Design the link between the first two joints of a robot's shoulder; 80 a year. Datum: the first joint's output face, z out along its axis.

- Both joints offer the same face: an 18 mm boss 2.5 mm high, six M4 on a 34 mm circle from 30 degrees, and a 3.02 mm hole, 4.5 mm deep, on that circle at 180 degrees. A 3 mm dowel, pressed into the link, slips into it.
- The second axis runs along x and crosses the first at z 48. Its output face lies at x 22 and looks toward +x. Angles count from +x on the first face, and from the direction back to the datum on the second.
- The second joint's drum, 80 mm in diameter about its axis, turns between x -36 and 20.5.
- A flat cable, 5.2 mm wide, comes out of the first joint's centre and enters the second's from its +x side.
- A cover is held on the +x side by two M3 at z 20, y ±11.
- Peak load: 37 N m, about any axis.

Two faces at right angles call for an angle piece. I mill it from one block of 6061, so that both pilot bores are cut true to each other and no joint lies in the load path.

The turning drum comes down to z 8, which settles the base: 7.2 mm thick, 0.8 mm under the drum. The M4 heads cannot stand on top, so they are sunk, with 3 mm of metal left beneath them.

The cheek is 9 mm thick and 46 mm wide, and ends in a round about the second axis. Each face has its 18 mm pilot bore, six screw holes and a tight hole for the dowel.

A groove 6.5 mm wide runs from the middle of the base out under the cheek and lets the cable through to the outer side. It leaves 39.5 mm of the base's width beside the cheek: 6 x 37,000 / (39.5 x 7.2²) = 108 MPa in bending. Across the sunk screw heads it is about 165 MPa, still below yield. Two M3 threads in the cheek hold the cover.

The model, in FreeCAD:

```python
"""Shoulder yoke."""

import FreeCAD as App
import Part
from FreeCAD import Vector
from math import cos, radians, sin

CLEAR = {4: 4.5}  # ISO 273 medium
LEAD_IN = 0.5
PIN_GRIP = 0.03  # a pressed m6 dowel's hole is reamed so much under size
DOWEL = dict(tight=3 - PIN_GRIP)  # clocks the yoke on each joint
LARGE = dict(out_circle=34, count=6, first=30)
JOINT = dict(boss=18)
CABLE_WAY = 6
YOKE = dict(reach=48, face=22, cheek=9, base=7.2, half=23, heads=3)


def rod(d, z0, z1):
    return Part.makeCylinder(d / 2, z1 - z0, Vector(0, 0, z0))


def seat(d, mouth, end):
    """A fitting bore with its lead-in."""
    lead = Part.makeCone(d / 2 + LEAD_IN, d / 2, LEAD_IN, Vector(0, 0, mouth))
    return lead.fuse(rod(d, mouth + LEAD_IN, end))


def polar(circle, angles):
    return [Vector(circle / 2 * cos(radians(a)), circle / 2 * sin(radians(a)), 0) for a in angles]


def bolts(size, circle):
    """The screw circle of a joint's output face; angles count from +x."""
    return polar(circle, range(size["first"], 360, 360 // size["count"]))


def dowel_spot(circle):
    """At 180 degrees on that circle."""
    return Vector(-circle / 2, 0, 0)


def pitch_axis(link):
    """The second joint's output face, on the cheek; its own +x points back to the datum."""
    return App.Placement(Vector(link["face"], 0, link["reach"]), App.Rotation(Vector(0, 1, 0), 90))


SHELL_SCREWS = [(y, 20) for y in (-11, 11)]


def keyhole(centre, foot, radius):
    """A plate outline, round about centre and square at foot."""
    side = Vector(0, radius, 0)
    tip = centre + (centre - foot).normalize() * radius
    arc = Part.Arc(centre + side, tip, centre - side).toShape()
    sides = Part.makePolygon([centre - side, foot - side, foot + side, centre + side])
    return Part.Face(Part.Wire([arc] + sides.Edges))


def output_holes(size, thick):
    """Pilot, dowel hole and screw circle that meet a joint's output face on z = 0."""
    circle = size["out_circle"]
    holes = [seat(JOINT["boss"], 0, thick)]
    holes.append(rod(DOWEL["tight"], 0, thick).translated(dowel_spot(circle)))
    holes += [rod(CLEAR[4], 0, thick).translated(p) for p in bolts(size, circle)]
    return holes


outer = YOKE["face"] + YOKE["cheek"]

base = keyhole(Vector(0, 0, 0), Vector(outer, 0, 0), YOKE["half"]).extrude(Vector(0, 0, YOKE["base"]))
cheek = keyhole(
    Vector(YOKE["face"], 0, YOKE["reach"]), Vector(YOKE["face"], 0, 0), YOKE["half"]
).extrude(Vector(YOKE["cheek"], 0, 0))
part = base.fuse(cheek).removeSplitter()

holes = output_holes(LARGE, YOKE["base"])
holes += [rod(7.5, YOKE["heads"], YOKE["base"]).translated(p) for p in bolts(LARGE, LARGE["out_circle"])]
pitch = pitch_axis(YOKE).toMatrix()
holes += [h.transformed(pitch) for h in output_holes(LARGE, YOKE["cheek"])]
holes += [
    Part.makeCylinder(3 / 2, YOKE["cheek"], Vector(YOKE["face"], y, z), Vector(1, 0, 0))
    for y, z in SHELL_SCREWS
]
for h in holes:
    part = part.cut(h)

way = CABLE_WAY + 0.5
part = part.cut(Part.makeBox(outer, way, 12, Vector(0, -way / 2, 0)))

result = part.removeSplitter()
Part.show(result)
```
